A reducer's wave generator sits on a motor shaft, and something must hold it against the shaft's shoulder. It turns at up to 6,000 rpm in grease.

- Datum: the generator's end face. The Ø11 shaft stands 7.5 mm out of it and has an M4 thread in its end, 11 deep.
- A keyway reaches 7.3 mm from the axis on one side of the generator's bore.
- Thrust: about 100 N, either way (estimate).
- From 12 mm beyond the datum, eight fixed screw heads leave Ø15.5 free. On the axis a fixed face stands at 18.3 mm.
- It must come off with a hex key.

Make 600 a year.

The shaft's end stands out, so a flat washer would clamp the shaft and leave the generator loose. The part has to reach over it, so it is a cup turned from C45 bar and blackened.

- **Depth:** 8 mm over a 7.5 mm shaft end. The 0.5 mm gap makes sure that the screw pulls on the generator.
- **Bore:** Ø11.2, 0.1 clear of the shaft all round.
- **Outside:** Ø15, which gives a wall of 1.9 mm. Its rim bears on the generator all round except over the keyway.
- **End:** 3 mm thick with a Ø4.5 hole for an M4 × 12, which grips the shaft by 8.5 mm.
- **Room:** the cup ends at 11 mm, 1 mm short of the fixed screw heads. The M4's head ends at 15 mm, 3.3 mm from the fixed face.

Being round, it stays balanced at speed.

The model, in FreeCAD:

```python
"""J2 end cap. Its rim lies on the generator's end face at z = 0; the brief's distances beyond that face run toward -z."""

import FreeCAD as App
import Part
from FreeCAD import Vector

LEAD_IN = 0.5
CLEAR = {3: 3.4, 4: 4.5, 5: 5.5, 6: 6.6, 8: 9}
J2 = dict(shaft=11, motor_z=22.5, cap_d=15, cap_screw=4)
END_CAP_T = 3
MOTOR_400 = dict(shaft_l=30)


def cap_depth(j):
    return MOTOR_400["shaft_l"] - j["motor_z"] + 0.5


j = J2

depth, bore, hole = cap_depth(j), j["shaft"] / 2 + 0.1, CLEAR[j["cap_screw"]] / 2
bottom = -depth - END_CAP_T

cap = Part.makeCylinder(j["cap_d"] / 2, depth + END_CAP_T, Vector(0, 0, bottom))
cap = cap.makeChamfer(0.3, [e for e in cap.Edges if abs(e.CenterOfMass.z) < 1e-4])
cap = cap.makeChamfer(LEAD_IN, [e for e in cap.Edges if abs(e.CenterOfMass.z - bottom) < 1e-4])
cap = cap.cut(Part.makeCylinder(bore, depth, Vector(0, 0, -depth)))
cap = cap.cut(Part.makeCylinder(hole, depth + END_CAP_T, Vector(0, 0, bottom)))

result = cap
Part.show(result)
```
